Our serving robot rolls on casters under a round steel plate. Six legs under that plate each carry a glide that catches the robot if it tilts. Please design the leg.

Take the plate's underside as datum. It is 70 mm above the floor; the plate is 6 mm thick, with a 9 mm hole at each leg. The glide is a bought disc, 30 mm across and 6 mm thick, with an M8 x 12 stud pointing up. Its sole has to stand 4 mm above the floor.

In the worst case the whole loaded robot, 52 kg, comes down on one glide while a 100 N shove pushes it sideways against a sill. Casters swivel close by, so stay within the glide's diameter. The floor is mopped daily. We need 720 a year.

The length follows from the stack: 70 − 4 − 6 = 60 mm. The leg is a plain 16 mm round, turned from free-cutting bar and zinc plated against mop water.

Both ends get the same M8 thread, 16 mm deep, so the leg can't be fitted upside down. The glide's stud uses 12 mm of it. At the other end an M8 x 16 screw comes down through the 6 mm plate and takes 10 mm. The drilled ends stop about 22 mm in, which leaves solid bar in the middle.

The sideways shove acts 66 mm below the plate: 100 × 66 = 6,600 N mm. A tilted robot lands on the glide's rim, up to 15 mm off the leg's axis, which can add 510 × 15 = 7,650 N mm. On a 16 mm round with an 8 mm hole the two together are about 38 MPa, and the robot's 510 N adds 3 MPa of plain compression. Free-cutting steel carries that easily. The 16 mm face also gives the screw a broad shoulder to clamp against the plate. Half-millimetre chamfers take off the burrs.

CAD program (CadQuery, mm):

```python
"""Skid leg. It stands on z = 0, where the glide's disc meets it; the plate's underside lies at z = 60."""

import math
import cadquery as cq

LEAD = 0.5  # lead-in chamfer
PLATE_Z = 70
PILLAR_D = 16
PILLAR_THREAD = 16
SKID_GAP = 4
GLIDE_T = 6
SKID_L = PLATE_Z - SKID_GAP - GLIDE_T


def tan(degrees):
    return math.tan(math.radians(degrees))


def tapped(d, deep):
    """A blind thread under its place: countersink, thread and drilled end."""
    core, end = (d - PITCH[d]) / 2, deep + RUN_OUT * PITCH[d]
    return (
        cq.Workplane("XZ")
        .polyline([(0, 0), (d / 2 + LEAD, 0), (d / 2, -LEAD), (d / 2, -deep), (core, -deep), (core, -end), (0, -end - core / tan(59))])
        .close()
        .revolve(360, (0, 0), (0, 1))
    )


PITCH, RUN_OUT = {8: 1.25}, 3
PILLARS = {"skid": (SKID_L, 8, PILLAR_THREAD)}  # length, thread, its depth


def pillar(length, thread, deep):
    tool = tapped(thread, deep)
    return (
        cq.Workplane("XY")
        .circle(PILLAR_D / 2)
        .extrude(length)
        .faces("<Z or >Z")
        .edges()
        .chamfer(LEAD)
        .cut(tool.translate((0, 0, length)))
        .cut(tool.rotate((0, 0, 0), (1, 0, 0), 180))
    )


def make_skid_leg():
    return pillar(*PILLARS["skid"])


result = make_skid_leg()
```
